- Closes the arc spaces of a three-pole, 600 V switch, keeps the poles apart and leads arc gas away to the left.
- Datum: the front edges of the switch base's walls, and along the poles the rotor's axis, which lies 8.5 mm behind those edges.
- Four walls, 3 mm thick at the edge, stand 24 and 72 mm to either side of the middle pole. An end wall stands 99.5 mm to the left.
- The rotor's shaft, 19 mm thick, crosses the four walls. Its seats there are open to the front, and this part keeps it in them. Beside the walls it has collars 28 mm thick, which come to 2.4 mm from a wall's middle.
- Blade tips swing up to 44 mm in front of the datum.
- Six chute walls, 1.5 mm thick, stand 13.5 mm to either side of each pole, from 30 to 72 mm left. They end 48 mm in front, and need holding there.
- Screw bosses: 32 and 86 mm left, 79 mm to either side of the middle pole, level with the datum.
- Room: a spring from 104 mm left, fuses that pull out forward from 36 mm right, the cover 90 mm in front.
- It must not feed a flame. 2,000 a year.

Three rooms, a roof, vents and pockets in one part call for injection moulding. PBT with 30% glass, class V0, insulates and does not feed a flame.

- **Shell, 134 x 147 x 51 mm.** All its walls but the right one stand on the base's walls, so each pole has its own room. It ends short of spring and fuses. The roof's inside is 48.5 mm up, over 4 mm clear of the blade tips.
- **Walls.** The outer ones are an even 2.5 mm, drafted by 1 degree inside and out. The partitions are 2 mm at their edges and thicken toward the roof.
- **Nine vents, 4 mm wide.** They cut through the roof's left edge into the end wall, so gas leaves to the left and the mould needs no slide.
- **Six pockets under the roof.** Their mouths are flared from 1.8 to 3.5 mm, because the fitter lowers the hood over all six chute walls at once, unseen.
- **Shallow arches** clear the rotor's shaft by 0.4 mm, and keep it from leaving its seats.
- **Four ears, 3 mm thick**, take 4.2 mm tapping screws.

CAD program (FreeCAD, mm):

```python
"""Arc hood. It caps the rotor's seats, holds the chute walls, and vents to the left.

Own x runs to the right and own z to the front. The brief's datum lies at x = 142 and z = 57, the middle pole at y = 0. In names, v is y and w is z.
"""

import math

import FreeCAD as App
import Part
from FreeCAD import Vector

SHEET, PLATE = 1.5, 3  # chute walls, and the sheet wall behind the switch base; ears
DRAFT = 1
DEPTH = 150
PIVOT = (100, 211)
PITCH = 48
POLES = (-PITCH, 0, PITCH)
BARRIERS = [k * PITCH / 2 for k in (-3, -1, 1, 3)]
FLOOR_Y = DEPTH - SHEET
BARRIER_H = 57
ROTOR_X = 142
ROTOR_W = FLOOR_Y - PIVOT[0]
ROTOR_D = 19
SWITCH_BASE = (40, 214)
HOOD_END = 175
HOOD_T = 2.5
HOOD_H = 51
HOOD_SCREWS = (56, 110)
HOOD_EAR = 79
CHEEK_X = (70, 112)
CHEEK_V = 13.5


def rectangle(x0, x1, y0, y1, z):
    return Part.makePolygon([
        Vector(x0, y0, z), Vector(x1, y0, z), Vector(x1, y1, z), Vector(x0, y1, z), Vector(x0, y0, z),
    ])


def block(x0, x1, wide, w0, w1, across=(0,), taper=DRAFT):
    """Drafted blocks of a moulding, one at each v: the root lies at w0."""
    inset = abs(w1 - w0) * math.tan(math.radians(taper))
    blocks = []
    for v in across:
        root = rectangle(x0, x1, v - wide / 2, v + wide / 2, w0)
        tip = rectangle(x0 + inset, x1 - inset, v - wide / 2 + inset, v + wide / 2 - inset, w1)
        blocks.append(Part.makeLoft([root, tip], True, True))
    return Part.makeCompound(blocks)


CHEEKS = [v + side * CHEEK_V for v in POLES for side in (-1, 1)]
HOOD_EARS = [(x, side * HOOD_EAR) for x in HOOD_SCREWS for side in (-1, 1)]
ROOF = BARRIER_H + HOOD_H - HOOD_T


def hood_outside():
    outside = block(SWITCH_BASE[0] + 1, HOOD_END, 2 * BARRIERS[-1] + 3, BARRIER_H, ROOF + HOOD_T).Solids[0]
    return outside.makeFillet(1.5 * HOOD_T, [e for e in outside.Edges if e.CenterOfMass.z > BARRIER_H + 1])


def hood_vents():
    """Slots in the roof's left edge, that run down into the end wall."""
    return block(SWITCH_BASE[0] - 1, SWITCH_BASE[0] + 9, 4, ROOF + HOOD_T, ROOF - 14, [v + k for v in POLES for k in (-9, 0, 9)])


def hood_ear(x, v):
    ear = Part.makeBox(14, 14.5, PLATE, Vector(x - 7, v - 7.25, BARRIER_H))
    ear = ear.makeFillet(2, [e for e in ear.Edges if e.BoundBox.ZLength > PLATE / 2])
    return ear.cut(Part.makeCylinder(2.25, PLATE + 2, Vector(x, v, BARRIER_H - 1)))


start = SWITCH_BASE[0] + 1
hood = hood_outside()
rooms = block(start + HOOD_T, HOOD_END - HOOD_T, PITCH - 2, BARRIER_H, ROOF, POLES)
for room in rooms.Solids:
    hood = hood.cut(room.makeFillet(HOOD_T / 2, [e for e in room.Edges if e.CenterOfMass.z > BARRIER_H + 1]))

hood = hood.fuse(block(CHEEK_X[0] - 3, CHEEK_X[1] + 3, SHEET + 5, ROOF, ROOF - 4, CHEEKS)).removeSplitter()
cheek_roots = [
    e for e in hood.Edges
    if abs(e.CenterOfMass.z - ROOF) < 0.01
    and e.BoundBox.XMin > CHEEK_X[0] - 4
    and e.BoundBox.XMax < CHEEK_X[1] + 4
]
hood = hood.makeFillet(HOOD_T / 4, cheek_roots)
# flared, to find the chute walls
hood = hood.cut(block(CHEEK_X[0] - 1, CHEEK_X[1] + 1, SHEET + 2, ROOF - 4, ROOF, CHEEKS, taper=12))
hood = hood.cut(hood_vents())
hood = hood.cut(Part.makeCylinder(ROTOR_D / 2 + 0.4, 200, Vector(ROTOR_X, -100, ROTOR_W), Vector(0, 1, 0)))
hood = hood.multiFuse([hood_ear(x, v) for x, v in HOOD_EARS]).removeSplitter()

result = hood
Part.show(result)
```
